Wanted: a catch that lets a basket's carrier wire drop into its hook and then keeps it from jumping out, until a finger releases it.

Take x from the runner's face and z from the slide's centre line. The catch holds itself in two windows at z 5, one behind the other: 5.4 × 4.8 mm in the hook's sheet (x 0 to 1.2) and 5.4 × 4 mm in the runner's sheet (x -1.2 to 0). Behind them 2 mm is free.

The wire is 5 mm thick. It comes straight down at x 7 and rests at z -6.7. At most hooks it can float 1.2 mm either way in x. Floor wires beside the catch leave a gap of 17.5 mm. The hook's lip stands in front of the catch, 16 mm wide and up to z 0; its inner face is at x 10.7, or 9.75 at the front hooks.

It must work in a damp kitchen, go in by hand after plating, and need no more than about 10 N to release. There are 16 in a unit, so 960,000 a year.

One acetal moulding does both the holding and the springing. Two 0.8 mm prongs push through the windows, and 0.4 mm barbs grip behind the runner. The barbs are ramped, so they take up variation in the sheets. A slit in the 2.5 mm head parts the prongs but doesn't lengthen them, because on their outer sides they stay joined to the head. They flex only over the 2.6 mm from the head to the barbs' crests, and to pass the runner's window each must give 0.3 mm. That strains them by 1.5 × 0.8 × 0.3 / 2.6² = 5.3 per cent, which acetal bears for a clip that goes in once. With 0.6 mm barbs they would have to give 0.5 mm, at 8.9 per cent, too much for acetal.

From the head a pawl hangs down, 5 mm wide and 0.5 mm thick. It leans out by 26 degrees, in line with the wire's centre, and ends 0.15 mm from the wire. A lifted wire therefore pushes along the pawl and doesn't bend it open. Going in, the wire presses it aside by 1.6 mm; over its free 7.5 mm that strains it by 1.5 × 0.5 × 1.6 / 7.5² = 2.1 per cent, which acetal bears for a snap. Pressing it back at its tip should take about 1.6 N.

But the hook's lip keeps a fingertip from getting down to the tip. Over the lip's edge, at z 0, it meets the pawl only 2.7 mm from the head, where the same stroke takes 5.9 times the force, 1.6 × 5.9 = 9.4 N. That is just within the 10 N, and it is why the pawl is so thin: at 0.8 mm it would be (0.8 / 0.5)³ = 4.1 times as stiff and, with a stroke of 1.7 mm, would take some 41 N there. But at 0.5 mm it has only a quarter of the thicker pawl's strength against buckling, so samples must show that it still holds a lifted wire. Pressing it so near the head also strains it more than the wire does going in: by 3 × 0.5 × 1.6 / (2.7 × (3 × 7.5 - 2.7)) = 4.5 per cent, which acetal bears for a catch that is seldom released.

If the wire floats 1.2 mm outward, the pawl catches only its flank, by 0.4 mm. At 1.6 / 1.6 = 1 N per mm, some 0.4 N sideways bends it clear, so that side hardly holds. The opposite side, where the wire has come closer, then holds best. To release that side, the basket must first be pushed back to the middle: with the wire 1.2 mm closer the stroke is 2.8 mm, the force 9.4 × 2.8 / 1.6 = 16 N, and the strain 4.5 × 2.8 / 1.6 = 7.9 per cent, too much for acetal that must spring back each time.

The part in CadQuery (millimetres):

```python
"""Clip. x counts from the runner's face; z = 0 is the middle of the windows, 5 mm above the slide's centre line."""

import math

import cadquery as cq

T = 1.2
DRAFT = 0.6
FLOOR_Z = -4.25  # underside of the cross wires
CARRIER_D = 5
SET_DOWN = 0.04  # overlap as drawn at a weld; real wires sink in by some tenths
HOOK_T = 1.2
CARRIER_OUT = 7
CARRIER_Z = FLOOR_Z - CARRIER_D / 2 + SET_DOWN
CLIP_Z, CLIP_W, CLIP_H, CLIP_T = 5, 13, 5, 2.5
STEM_W, STEM_T, STEM_X, STEM_NECK, STEM_R, ROOT_R, STEM_PLAY = 5, 0.5, 2.9, 0.7, 1.5, 0.3, 0.15
WINDOW_L = 5.4
WINDOW_H = 4
WINDOW_R = 0.6
PRONG_T, PRONG_PLAY, BARB, BARB_RAMP, BARB_L, SLIT = 0.8, 0.1, 0.4, 0.3, 1.3, 1.4


def strip(start, corner, end, radius, thickness):
    """Section of bent sheet about its mid-line."""
    d1, d2 = (corner - start).normalized(), (end - corner).normalized()
    setback = radius * math.tan(d1.getAngle(d2) / 2)
    bend_1, bend_2 = corner - d1 * setback, corner + d2 * setback
    side_1 = cq.Vector(-d1.y, d1.x) * (thickness / 2)
    side_2 = cq.Vector(-d2.y, d2.x) * (thickness / 2)

    def xy(point):
        return point.x, point.y

    return (
        cq.Workplane("XZ")
        .moveTo(*xy(start - side_1))
        .lineTo(*xy(bend_1 - side_1))
        .tangentArcPoint(xy(bend_2 - side_2), relative=False)
        .lineTo(*xy(end - side_2))
        .lineTo(*xy(end + side_2))
        .lineTo(*xy(bend_2 + side_2))
        .tangentArcPoint(xy(bend_1 + side_1), relative=False)
        .lineTo(*xy(start + side_1))
        .close()
    )


edge, behind = WINDOW_H / 2 - PRONG_PLAY, PRONG_PLAY - T
root, carrier = cq.Vector(STEM_X, -CLIP_H / 2 - STEM_NECK), cq.Vector(CARRIER_OUT, CARRIER_Z - CLIP_Z)
tip = carrier + (root - carrier).normalized() * (CARRIER_D / 2 + STEM_PLAY)

# one half of the clip, from its middle plane outwards
slit = edge - PRONG_T
head = (
    cq.Workplane("XZ")
    .polyline([
        (HOOK_T, -CLIP_H / 2),
        (HOOK_T + CLIP_T, -CLIP_H / 2),
        (HOOK_T + CLIP_T, CLIP_H / 2),
        (HOOK_T, CLIP_H / 2),
        (HOOK_T, slit),
        (HOOK_T + SLIT, slit),
        (HOOK_T + SLIT, -slit),
        (HOOK_T, -slit),
    ])
    .close()
    .extrude(CLIP_W / 2, taper=DRAFT)
)

# two prongs, whose ramped barbs take up the sheets' tolerance
prong = (
    cq.Workplane("XZ")
    .polyline([
        (HOOK_T + SLIT, edge),
        (behind, edge),
        (behind - BARB_RAMP, edge + BARB),
        (behind - BARB_L, edge - 2 * PRONG_PLAY),
        (behind - BARB_L, edge - PRONG_T),
        (HOOK_T + SLIT, edge - PRONG_T),
    ])
    .close()
    .extrude(WINDOW_L / 2 - WINDOW_R)
)

# a pawl: the carrier wire slips down past it, and it stands on the wire until a finger presses it back
stem = strip(cq.Vector(STEM_X, -edge), root, tip, STEM_R, STEM_T).extrude(STEM_W / 2)

half = (
    head.union(prong)
    .union(prong.mirror("XY"))
    .union(stem)
    .edges(
        cq.selectors.BoxSelector(
            (STEM_X - STEM_T, -STEM_W / 3, -CLIP_H / 2 - 0.1),
            (STEM_X + STEM_T, -STEM_W / 6, -CLIP_H / 2 + 0.1),
        )
    )
    .fillet(ROOT_R)
)

result = half.mirror("XZ", union=True)
```
